Feeder cables of any diameter from 10 to 16.5 mm enter a wall box through this seal, which must keep out dust and water jets (IP55) at -25 to 60 °C, also before a cable is fitted. It sits in a 21 mm round hole in a plastic plate 3.1 mm thick, pushed in from outside and held without tools; the next seal's edge is 17.5 mm from the hole's axis, and there is 30 mm of free space outside the plate. The installer has only a knife to fit it to his cable. Each box has two, so 40,000 are needed a year.

One part has to fit a whole range of cables, so I make it a stepped cone with a closed tip. It seals as delivered, and the installer cuts it off at the step that suits.

The first bore narrows from 17.4 to 16.2 mm; then come 14, 11.8 and 9.6 mm and two smaller ones, each 2.8 mm long in a wall of 1.4 mm. A 10 mm cable stretches the 9.6 mm bore by only 0.4 mm, or 4%, which the tolerances of rubber and cable can use up; the next bore, 7.4 mm and stretched 35%, grips it. A 16.5 mm cable just touches the narrow end of the first; the 14 mm bore, stretched 18%, grips it. The entrance behind the steps is 17.4 mm; the squeeze in the hole closes it by up to about 0.9 mm, to 16.5 mm, so the thickest cable still slides through, but snugly.

The neck is 21.8 mm in the 21 mm hole and its groove is 3 mm wide, so the rubber is squeezed on all sides. The inner lip is chamfered to push through.

EPDM stands the cold and years of stretch. It is compression moulded, and the lip strips off the tool.

The model, in CadQuery:

```python
"""Cone grommet. Cut off at the step that suits a cable of 10 to 16.5; z = 0 is the plate's outer face."""

import cadquery as cq

WALL = 3
CONE_HOLE = 21
SQUEEZE = 0.4

steps, rise, shrink, skin, neck = 7, 2.8, 1.1, 1.4, CONE_HOLE / 2
bore = neck - 1.8
stairs = [(10.6 - k * shrink, 3 + (k + up) * rise) for k in range(steps) for up in (0, 1)]
inside = [(r - skin, z - skin) for r, z in stairs[1:]]
profile = [
    (bore, -WALL - 2), (neck + 0.3, -WALL - 2), (neck + 1.3, -WALL - 0.6), (neck + 1.3, -WALL),
    (neck + SQUEEZE, -WALL), (neck + SQUEEZE, 0), (12.5, 0), (12.5, 2.2), (11.7, 3),
    *stairs, (0, stairs[-1][1]), (0, inside[-1][1]), *inside[:1:-1], (bore, inside[1][1]),
]
cone = cq.Workplane("XZ").polyline(profile).close().revolve(360, (0, 0, 0), (0, 1, 0))

result = cone
```
